A boarding ladder's steps are hollow bars, each made from an upper and a lower half; this is the lower one, 80,000 a year. Take the middle of the bar as datum. The halves meet edge to edge at mid-height. The upper half's outline is 30 mm wide over the middle 166 mm and narrows to 21 mm, nearly round, at two upright 22 mm rails centred 116 mm to each side, where the bar is welded on. A plastic tread sits on top. Its two 7.2 mm bosses reach down inside the bar, 58 mm either side of the middle, to 4.8 mm below mid-height, and must be drawn down by 3.5 mm screws from underneath. The finished bar takes 1,800 N at its middle without staying bent. Sea water gets in and has to get out.

This half is a shallow trough of 1.5 mm 316 sheet, pressed in one stroke and trimmed in a die that also cuts the holes. Its floor is 6.5 mm below mid-height outside and 5 mm inside, which clears the bosses by 0.2 mm, so the screws can pull the tread down tight.

With its upper half the bar is 13 mm high. Held by its welds, it sees 1,800 × 210 / 8 = 47,000 Nmm, or about 118 MPa at the middle. The seam lies at mid-height, where that bending is least, with a 0.1 mm root gap between the halves.

Each end is coped to the 22 mm rail and stops 5.5 mm short of the rail's axis, so the weld meets a blunt edge. The screw holes are 3.8 mm. A 4 mm hole near each end, 98 mm from the middle, drains the bar, but for a puddle under 1 mm deep at the rail, and vents it during welding.

The part in CadQuery (millimetres):

```python
"""Rung bottom."""

import math

import cadquery as cq

TUBE = 22
WALL = 1.5
R = TUBE / 2
RAIL_X = 116
COPE_EAR = 5.5  # the rung is coped to the rails, and ends this far short of their axes
SEAM = 0.1  # root gap; the seams lie at half height, where a climber's weight neither stretches nor squeezes them
RUNG_D = 21  # at the rail
FLAT_L, FLAT_W, FLAT_H = 166, 30, 13
DRAIN_D, DRAIN_X = 4, 98  # underneath at both low ends; they also vent the welds
BOSS_X = 58
SCREW_HOLE = 3.8
BOTTOM_HOLES = [(BOSS_X, SCREW_HOLE), (DRAIN_X, DRAIN_D)]


def rung_form(inset=0, end=RAIL_X - COPE_EAR):
    """The rung's outside, or its bore: flat under the tread, running out to round at the rails."""
    width, height = FLAT_W - 2 * inset, FLAT_H - 2 * inset
    flat = cq.Workplane("YZ").slot2D(width, height).extrude(FLAT_L / 2)

    # the round end is two half circles, which meet 10 degrees off the vertical
    radius = RUNG_D / 2 - inset
    start, right, top, left = [
        (radius * math.cos(math.radians(a)), radius * math.sin(math.radians(a)))
        for a in (280, 10, 100, 190)
    ]
    run_out = (
        cq.Workplane("YZ", origin=(FLAT_L / 2, 0, 0))
        .slot2D(width, height)
        .workplane(offset=RAIL_X - R - FLAT_L / 2)
        .moveTo(*start)
        .threePointArc(right, top)
        .threePointArc(left, start)
        .close()
        .loft(ruled=True)
        .faces(">X")
        .wires()
        .toPending()
        .extrude(end - RAIL_X + R)
    )
    return flat.union(run_out).mirror("YZ", union=True)


holes = BOTTOM_HOLES

half = (
    rung_form()
    .cut(rung_form(WALL))
    .cut(
        cq.Workplane("XY", origin=(0, 0, -SEAM / 2))
        .box(2 * RAIL_X, 2 * FLAT_W, TUBE, centered=(True, True, False))
    )
)
for x, d in [(RAIL_X, TUBE), *holes]:
    half = half.cut(
        cq.Workplane("XY").rarray(2 * x, 1, 2, 1).circle(d / 2).extrude(-TUBE)
    )

result = half
```
